Each of the four operating levers on a switchgear cell swings between two side supports on a sheet-steel post. One piece should fit on either side.

- Datum: the post's face and the lever's middle plane. The inner faces of the supports are 40 mm apart. Heights are those of the two upper levers; the two lower ones are mounted the same way, but turned over.
- Pivot: an M12 bolt, 40 mm from the face.
- A lock pin with an M12 body sits 42 mm below the pivot, also 40 mm from the face.
- The lever's 8 mm padlock hole comes to rest 59 mm from the face, 11 mm below the pivot. A shackle must pass through both supports.
- M8 bolts hold each support to the post, 38 mm from the middle plane, 9 mm above and 51 mm below the pivot.
- The linkage may pull the pivot off the post with an estimated 5 kN, 6.3 mm to one side of the middle plane.
- Indoor air; 3200 a year.

With 3200 a year and two hands to serve, one symmetrical piece is worth having. Pivot and lock pin get equal holes of 12.1 mm, 21 mm above and below the middle. Turned over, the same cheek fits the other side, and what was the pivot's hole takes the lock pin. The padlock's 8 mm hole is doubled for the same reason.

It is an angle of 5 mm S355, laser cut, folded and zinc plated, 90 mm high. The foot points away from the lever, so its bolts stay within reach of a spanner.

The foot bends most, and sets the sheet. The nearer cheek takes 64 % of the pull, 3200 N, 15.5 mm from its bolts. The pivot is 9 mm from the level of one bolt and 51 mm from that of the other, so one half of the foot carries 85 % of this, 2720 N, and 36 mm of width is left there beside the hole: 2720 x 15.5 / (36 x 5² / 6) = 281 MPa, against a yield of 355; to be tested. A sheet of 4 mm would reach 2720 x 16 / (36 x 4² / 6) = 453 MPa, 28 % over its yield.

The inner bend radius is 4 mm, so that the bolt heads lie flat. The designer of the pivot's bolt is asked for 70 mm in place of 65: 40 mm between the cheeks, two sheets of 5 and a lock nut of 14.4 make 64.4, and 65 would leave less than a thread beyond the nut.

The upright reaches 68 mm from the post, 5 mm past the padlock's hole. Its outer corners are cut off.

The model, in FreeCAD:

```python
"""Drive cheek. Origin: its heel, between the holes for the pivot and the lock pin."""

from math import cos, radians

import FreeCAD as App
import Part
from FreeCAD import Vector

SIDES = (-1, 1)
CLEAR = {4: 4.5, 5: 5.5, 6: 6.6, 8: 9, 10: 11, 12: 13}
PIVOT_HOLE = 12.1
HANDLE_Y = 40
LOCK_R = 42
PADLOCK, PADLOCK_HOLE = (19, -11), 8  # from the pivot; a long shackle passes both cheeks and the lever at either end of the swing
CHEEK_X, CHEEK_T, CHEEK_H, CHEEK_OUT = 20, 5, 90, 68  # the lock pin, pulled, stands 2 clear of the lever
CHEEK_BEND = 4  # inner radius; the bolts' heads lie flat beside it
DRIVE_BOLTS = [(x, z) for x in (-38, 38) for z in (-30, 30)]


def angle_section(width, height, t, radius, z):
    """Face of a folded strip's section at height z, with its heel at the origin and the given inner bend radius."""
    c = radius + t  # centre of the bend, and its outer radius

    def point(x, y):
        return Vector(x, y, z)

    def bend(r):
        m = c - r * cos(radians(45))
        return Part.Arc(point(c - r, c), point(m, m), point(c, c - r)).toShape()

    edges = [
        Part.makeLine(point(0, height), point(0, c)),
        bend(c),
        Part.makeLine(point(c, 0), point(width, 0)),
        Part.makeLine(point(width, 0), point(width, t)),
        Part.makeLine(point(width, t), point(c, t)),
        bend(radius),
        Part.makeLine(point(t, c), point(t, height)),
        Part.makeLine(point(t, height), point(0, height)),
    ]
    return Part.Face(Part.Wire(edges))


def hole(position, d, direction):
    return Part.makeCylinder(d / 2, CHEEK_T, position, direction)


half = CHEEK_H / 2
cheek = angle_section(33, CHEEK_OUT, CHEEK_T, CHEEK_BEND, -half).extrude(Vector(0, 0, CHEEK_H))

cuts = []
for side in SIDES:
    corner = Part.makePolygon([
        Vector(0, CHEEK_OUT - 16, side * half),
        Vector(0, CHEEK_OUT, side * half),
        Vector(0, CHEEK_OUT, side * (half - 10)),
        Vector(0, CHEEK_OUT - 16, side * half),
    ])
    cuts.append(Part.Face(corner).extrude(Vector(CHEEK_T, 0, 0)))
    cuts.append(hole(Vector(0, HANDLE_Y, side * LOCK_R / 2), PIVOT_HOLE, Vector(1, 0, 0)))
    cuts.append(hole(Vector(0, HANDLE_Y + PADLOCK[0], side * (LOCK_R / 2 + PADLOCK[1])), PADLOCK_HOLE, Vector(1, 0, 0)))
for x, z in DRIVE_BOLTS:
    if x > 0:
        cuts.append(hole(Vector(x - CHEEK_X, 0, z), CLEAR[8], Vector(0, 1, 0)))

result = cheek.cut(cuts)
Part.show(result)
```
